Behind a drone's motor mount, the tail cone ends in a nylon wall 1.7 mm thick. We need the piece on its inner side that takes the motor's fixing. Use the thrust axis as datum.

Four M3 hexagon standoffs, 5 mm across flats, pass the nylon wall on a 43 mm circle, at 0, 90, 180 and 270 degrees, and end flush with its inner face. The motor hangs on them from the other side. Each is tightened with a preload of 1,500 N. A hard landing adds up to 64 N on the worst one, and motor torque reaches 0.47 N m.

Three motor leads of 4 mm pass in a rubber sleeve of 12 mm, centred 18.5 mm out at one of the 45 degree positions. Cooling air leaves through the same wall toward the motor, by openings at the other three and in the middle. The tail cone leaves a free circle of 67 mm. Number needed: 60 a year.

Nylon creeps under a steady 1,500 N, and the screws would go slack. With metal here, each screw clamps this plate straight onto the end of its standoff, and the nylon wall is not in the grip at all.

Aluminium 6061-T6 sheet of 1.5 mm does this lightly. It is a flat disc, so the laser makes it in one cut, and tumbling takes off the edges that could chafe the leads.

At 62 mm across, the disc stays inside the free circle of 67 mm and leaves a broad ring outside the bolts to glue to the nylon.

The bolt holes are 3.2 mm, close on M3, so that more of the standoff's small end face rests on metal. Four 12 mm holes lie 18.5 mm out, between the bolts: one for the sleeve, three for air. A 16 mm hole in the middle lets more air through.

The part in build123d (millimetres):

```python
"""Firewall."""

import math
from build123d import *

CUP_BOLTS_R = 21.5
CUP_VENTS_R = 18.5
CUP_VENT = 12
FIREWALL = (62, 1.5)


def polar(r, angle):
    return r * math.cos(math.radians(angle)), r * math.sin(math.radians(angle))


CUP_BOLTS, CUP_VENTS = [polar(CUP_BOLTS_R, 90 * k) for k in range(4)], [polar(CUP_VENTS_R, 45 + 90 * k) for k in range(4)]
CLEARANCES = {2: 2.4, 2.5: 2.9, 3: 3.4, 4: 4.5}  # ISO 273, medium


def firewall_holes(bolt):
    with BuildSketch() as holes:
        Circle(8)
        with Locations(*CUP_BOLTS):
            Circle(bolt / 2)
        with Locations(*CUP_VENTS):
            Circle(CUP_VENT / 2)
    return holes.sketch


with BuildPart() as plate:
    with BuildSketch():
        Circle(FIREWALL[0] / 2)
        add(firewall_holes(CLEARANCES[3] - 0.2), mode=Mode.SUBTRACT)
    extrude(amount=FIREWALL[1])

result = plate.part
```
